On each track wheel's axle, something has to fill the space between the bearing's inner ring and the side of the channel that holds the axle. There are two such spaces per wheel and eight wheels per machine, so 4,800 pieces a year.

Measure from the inner ring's outer face. The channel's side is 17.0 mm away. The axle is 20 mm in diameter and stops 0.5 mm short of the channel. The inner ring is 28.6 mm outside at its face; the seal and the turning outer ring begin right beyond that and must not be touched. An M10 bolt through the channel's side into the axle's end clamps everything together with about 20 kN, and that clamp must pass through the inner ring, not through the axle. Mud and water reach this spot.

The piece is a short strut in compression, so I part it off drawn S235 tube, 25 mm outside with a 2 mm wall. That gives 145 mm² of metal, and 20 kN makes 138 MPa.

The 21 mm bore slides over the 20 mm axle. The 25 mm outside bears on the inner ring alone and stays 1.8 mm inside its edge, clear of seal and outer ring.

Length matters most. At 16.9 mm it drops into the 17.0 mm space without force. The bolt then draws the channel's side in by 0.1 mm and clamps it on the spacer, while the axle's end is still 0.4 mm away. A longer piece would have to be driven in between bearing and channel. Parting on a lathe keeps both ends square and the length true; a tilted end would load one side of the ring. Zinc plating holds off the rust.

The model, in CadQuery:

```python
"""Axle spacer."""

import cadquery as cq

BEARING = (20, 47, 14)
COLLAR = (26, 8)
BEAM_W = 80
BEAM_T = 5
BEAM_INSIDE = BEAM_W - 2 * BEAM_T
SPACER_D, SPACER_WALL, SPACER_L = 25, 2, (BEAM_INSIDE - COLLAR[1]) / 2 - BEARING[2] - 0.1  # the bolts clamp webs, spacers and inner rings

result = (
    cq.Workplane("XY")
    .circle(SPACER_D / 2)
    .circle(SPACER_D / 2 - SPACER_WALL)
    .extrude(SPACER_L)
)
```
